Over the turbine of a pool cleaner, this cover closes an open well and carries the hose's swivel; 20,000 are needed a year, and a screwdriver must be enough to clear a jam. From the turbine's axis at mid-width, the well's rim lies at axis height, 58 mm wide and from 51.9 mm ahead to 43 mm behind, with a tongue 2 mm high and 1.1 mm wide round it; the rotor is 72 mm across with 16 mm necks through both side walls, and a 6.35 mm rod ends at the right wall (seen from the front), 25.5 mm ahead; its saddle is open 2.7 mm further ahead, where the rod comes down before it slides back into place. Three bosses for 3.5 mm tapping screws end at the rim's height: one at mid-width, 60.9 mm ahead, and one 38 mm to each side, 31.2 mm behind. The swivel's axis is 15.9 mm ahead: its 41 mm journal passes through the cover, a 44.2 mm flange turns below with its top at 47 mm, and 56 mm washers rest above at 49.5 mm, while the outer shell starts at 48 mm round a 59 mm opening. Stones of 10 mm pass through, and a blocked inlet brings 0.3 bar of vacuum.

Vacuum presses the cover on: 0.03 N/mm2 x 58 x 95 mm = 165 N, downward on the well's rim. So three screws are enough, and a groove over the rim's tongue seals without a gasket.

The inside is a dome about 43 mm from the rotor's axis, and up to 52 mm in front, which keeps the room for stones and has no pocket where they could settle. With 2.2 mm walls it stays below the shell.

A neck rises round the swivel. Its lip is 2.2 mm thick with a 41.4 mm hole: the flange is caught below with 0.3 mm of play, and the washers run on top. The throat under it is 45 mm wide. Half bores in the side walls clear the rotor's necks, and a small pad at the right holds down the rod's end.

ASA is injection moulded here with the parting at the rim; one core forms dome, throat, groove and half bores.

CAD program (CadQuery, mm):

```python
"""Turbine cover. The front is -y and the right, seen from the front, +x; the turbine's axis lies at y = 12.85, z = 0."""

import cadquery as cq

DRAFT = 0.6
WALL = 2.5
GAP = 0.2  # between moulded pieces that slide or run
MODULE = 1.25
PINION_Z = 10
PINION_SHIFT = 0.4
IDLER_Z = 24
DRIVE_Z = 26
REDUCER_Z = 31
RING_Z = 122
SHAFT_Y = -MODULE * (RING_Z - PINION_Z) / 2
IDLER_2_Y = SHAFT_Y + MODULE * (DRIVE_Z + IDLER_Z) / 2
IDLER_1_Y = IDLER_2_Y + MODULE * IDLER_Z
MESH_PLAY = 0.15  # the play of bores and saddles opens these meshes again
TURBINE_Y = IDLER_1_Y + MODULE * ((IDLER_Z + PINION_Z) / 2 + PINION_SHIFT) - MESH_PLAY
SECOND_Y = TURBINE_Y - MODULE * (REDUCER_Z + PINION_Z) / 2 + MESH_PLAY
SECOND_ENTRY = 2.7  # the reduction rod comes down this far ahead and slides into mesh; the covers' wedges then fill the gap
ROD_D = 6.35
SADDLE_R = ROD_D / 2 + 0.05
SECOND_ROD = (30.5, 80.5)
NECK_R = 8
WELL_X, WELL_R, WELL_WALL = 29, 43, 2.2  # the vanes clear the wall by 13.4 or more: what passes the inlet passes them
WELL_Y = (-39, TURBINE_Y + WELL_R)
WELL_SCREWS = [(0, -48), (-38, 44), (38, 44)]
ROD_PAD_X = 33.2
SCREW_D = 3.5
HOSE_Y = -3
THROAT_R, NECK_TOP = 22.5, 49.5
CONE_R = 19.5
JOURNAL_R = CONE_R + 1


def drafted(x0, x1, y0, y1, radius, z0, z1):
    """An upright prism with rounded corners that has this plan at z0 and narrows toward z1."""
    plan = cq.Sketch().rect(x1 - x0, y1 - y0).vertices().fillet(radius)
    return (
        cq.Workplane("XY", origin=((x0 + x1) / 2, (y0 + y1) / 2, z0))
        .placeSketch(plan)
        .extrude(z1 - z0, taper=DRAFT)
    )


def wedge(x0, x1, top):
    """Hangs from a cover and fills the reduction rod's way into its saddle."""
    back = SECOND_Y - ROD_D / 2
    return (
        cq.Workplane("YZ", origin=(x0, 0, 0))
        .polyline([
            (back - SECOND_ENTRY + 0.15, -2.6),
            (back - 0.2, -2.6),
            (back, -1),
            (back, top),
            (back - SECOND_ENTRY, top),
            (back - SECOND_ENTRY, -1),
        ])
        .close()
        .extrude(x1 - x0)
    )


def dome(inset):
    """The turbine cover's body; inset 0 is its inside."""
    side = (
        cq.Workplane("YZ", origin=(-WELL_X - 4, 0, 0))
        .polyline([
            (WELL_Y[0] - 0.1, -8),
            (WELL_Y[1] + 0.1, -8),
            (WELL_Y[1] - 0.4, WELL_R),
            (WELL_Y[0] + 0.4, WELL_R),
        ])
        .close()
    )
    if inset:
        side = side.offset2D(-inset, "intersection")
    body = side.extrude(2 * (WELL_X + 4)).edges("|X and >Z").fillet(WELL_R - 1 - inset)
    low, high = WELL_X - inset, WELL_X - inset - 0.5
    front = (
        cq.Workplane("XZ", origin=(0, 70, 0))
        .polyline([(-low, -1), (low, -1), (high, WELL_R + 6), (-high, WELL_R + 6)])
        .close()
        .extrude(140)
    )
    return body.intersect(front)


def upright_cone(r0, r1, z0, z1):
    """A cone about the hose's axis."""
    return cq.Workplane(obj=cq.Solid.makeCone(r0, r1, z1 - z0, cq.Vector(0, HOSE_Y, z0), cq.Vector(0, 0, 1)))


def throat():
    return upright_cone(THROAT_R + 0.3, THROAT_R, 20, NECK_TOP - WELL_WALL)


def well_seats():
    """Half bores in the well's side walls, for the turbine's necks and the reduction rod."""
    necks = cq.Workplane("YZ", origin=(-WELL_X - 4, TURBINE_Y, 0)).circle(NECK_R + 0.4).extrude(2 * (WELL_X + 4))
    rod = cq.Workplane("YZ", origin=(WELL_X + 1, SECOND_Y, 0)).circle(SADDLE_R).extrude(ROD_PAD_X - WELL_X)
    return necks, rod


def make_turbine_cover():
    """Closes the well over its tongue, and carries the swivel."""
    cover = dome(-WELL_WALL).faces("<X or >X").edges("not <Z").fillet(1.5)
    pad = (
        cq.Workplane("XY", origin=(0, SECOND_Y, 0))
        .polyline([(WELL_X + 0.5, 0), (WELL_X + 0.5, 6.4), (ROD_PAD_X - 0.1, 6.4), (ROD_PAD_X, 0)])
        .close()
        .revolve(360, (0, 0, 0), (1, 0, 0))
        .edges("%CIRCLE")
        .edges(">X")
        .fillet(0.3)
    )
    cover = cover.union(pad)  # holds down the reduction rod
    below = cq.Workplane("XY", origin=(0, 0, -20)).box(100, 150, 20, centered=(True, True, False))
    cover = cover.cut(below)
    cover = cover.union(wedge(SECOND_ROD[0], ROD_PAD_X - 0.3, 0))

    neck = upright_cone(THROAT_R + 2.6, THROAT_R + WELL_WALL, 20, NECK_TOP).faces(">Z").edges().fillet(0.6)
    cover = cover.union(neck)
    for x, y in WELL_SCREWS:
        lug = drafted(x - 5 - 7 * (x > 0), x + 5 + 7 * (x < 0), y - 5, y + 5 + 7 * (x == 0), 3, 0, WALL)
        cover = cover.union(lug)

    cover = cover.cut(dome(0)).cut(throat())
    tongue = drafted(-WELL_X - 1.25, WELL_X + 1.25, WELL_Y[0] - 1.25, WELL_Y[1] + 1.25, 1 + 1.25, -1, 2.2)
    cover = cover.cut(tongue)
    for seat in well_seats():
        cover = cover.cut(seat)

    cover = (
        cover.copyWorkplane(cq.Workplane("XY", origin=(0, 0, WALL)))
        .pushPoints(WELL_SCREWS)
        .hole(SCREW_D + 2 * GAP, WALL + 1)
    )
    return (
        cover.copyWorkplane(cq.Workplane("XY", origin=(0, HOSE_Y, NECK_TOP)))
        .hole(2 * (JOURNAL_R + GAP), WELL_WALL + 1)
    )


result = make_turbine_cover()
```
